A light mast stands on the acrylic hatch of a small survey boat, and this is its base. Datum: the hatch's top face, on the mast's axis.

The mast is PVC pipe, 25 mm outside with a 2 mm wall, and never has to come off. The hatch is 4 mm thick, with a 3 mm disc bonded beneath it. Four M3 screws come up through both at x = ±30, y = ±14, and must not show on top.

People catch the mast with an arm: allow 50 N from any side, 330 mm above the hatch. The lead to the mast head runs outside the pipe. Sun, rain and spray all year. We build 20 boats a year.

The 50 N knock decides this part. All of its moment passes through the spigot where the pipe ends: 50 × 321 = 16 N m. A solid spigot of 20.7 mm fills the pipe's 21 mm bore with 0.3 mm for glue, and bends at 16,050 / 871 = 18 MPa. Sintered PA12 takes about 48 MPa. A filament print would part between its layers just there.

The spigot goes 35 mm into the pipe, with a 1 mm chamfer to start it. A 33 mm boss, 9 mm high, gives the pipe's end a seat.

The base is 76 × 44 × 7 mm. Tipped over its long edge, it loads the two far screws with about 220 N each, so they hold in M3 heat-set inserts. The insert holes are 6.1 mm deep from below and stop 0.9 mm under the top, which stays closed to rain.

The model, in build123d:

```python
"""Mast foot."""

from build123d import *

M3_INSERT = 4
MAST_D = 25
MAST_WALL = 2
MAST_PLAY = 0.3
FOOT_L, FOOT_W, FOOT_T, FOOT_BOSS_D, FOOT_BOSS_H, FOOT_SPIGOT, FOOT_SCREWS = 76, 44, 7, 33, 2, 35, (60, 28)
MAST_Z = FOOT_T + FOOT_BOSS_H
UP = (Align.CENTER, Align.CENTER, Align.MIN)


def grid(length, width):
    return [(x * length / 2, y * width / 2) for x in (-1, 1) for y in (-1, 1)]


with BuildPart() as foot:
    with BuildSketch():
        RectangleRounded(FOOT_L, FOOT_W, 2)
    extrude(amount=FOOT_T)
    Cylinder(FOOT_BOSS_D / 2, MAST_Z, align=UP)
    Cylinder(MAST_D / 2 - MAST_WALL - MAST_PLAY / 2, MAST_Z + FOOT_SPIGOT, align=UP)
    chamfer(foot.edges().group_by(Axis.Z)[-1], 1)
    with Locations(*grid(*FOOT_SCREWS)):  # screwed from below
        Cylinder(M3_INSERT / 2, FOOT_T - 0.9, align=UP, mode=Mode.SUBTRACT)

result = foot.part
```
